Weight at the end of a drop line that holds water intakes down in a current.

- At least 7 N of weight under water.
- Hangs upright on a braided line of 3 mm, secured by a knot. The knot must not rub on stones, nor the line on an edge.
- For transport it lies on its side against a flat plate, in a room 50 mm deep. Two ties hold it, each 7.6 mm wide and 1.2 thick, with their centres 64 mm apart.
- In that room it has up to 82 mm of length.
- Lies in rivers and lakes for a year at a time and may touch the bed. Nothing may leach into the samples, so no lead.
- 40 a year.

The stowage sets the shape: the weight has to lie flat under two ties and stay within 50 mm of depth. A round bar of 45 mm, with a 1.2 mm tie round it, fits. A length of 80 leaves 74 of straight surface between the chamfers, just more than the 71.6 that the ties span.

In 316, which needs no coating, that bar weighs 0.96 kg. Less 0.12 kg of displaced water it pulls with 8.2 N.

The line runs down the axis through a 4 mm hole, so the sinker hangs straight. From below, a 12 mm bore goes 47 deep, and the knot sits at its top, well inside, where no stone reaches it. The upper mouth has a 2 mm chamfer to spare the line, and both ends have 3 mm chamfers. The knot pulls the line against the hole's lower mouth, at the top of the bore, and left square that mouth would be a sharp edge for the line to rub on. So it has a 1 mm chamfer too, cut through the bore with a long 90° spotting drill of 8 mm. It is sawn bar, faced and drilled from both ends.

The model, in build123d:

```python
"""Sinker. Its line is threaded down the axis, and knotted in the room underneath."""

from build123d import *

SINKER_D, SINKER_L, SINKER_EDGE = 45, 80, 3
LINE_HOLE = 4
LINE_MOUTH, KNOT_MOUTH = 2, 1  # chamfers that spare the line at the hole's upper and lower mouths
KNOT_ROOM = (12, 47)
UP = (Align.CENTER, Align.CENTER, Align.MIN)


def rims(part, *heights):
    """The round edges of a turned piece that lie at those heights."""
    return [e for e in part.edges().filter_by(GeomType.CIRCLE) if any(abs(e.arc_center.Z - z) < 1e-4 for z in heights)]


def below(x, y, z=0):
    """A place on a face that looks down."""
    return Pos(x, y, z) * Rot(180, 0, 0)


with BuildPart() as part:
    Cylinder(SINKER_D / 2, SINKER_L, align=UP)
    chamfer(rims(part, 0, SINKER_L), SINKER_EDGE)
    with Locations(below(0, 0)):
        CounterBoreHole(LINE_HOLE / 2, KNOT_ROOM[0] / 2, KNOT_ROOM[1])
    chamfer([e for e in rims(part, SINKER_L) if e.radius < LINE_HOLE], LINE_MOUTH)
    chamfer([e for e in rims(part, KNOT_ROOM[1]) if e.radius < LINE_HOLE], KNOT_MOUTH)

result = part.part
```
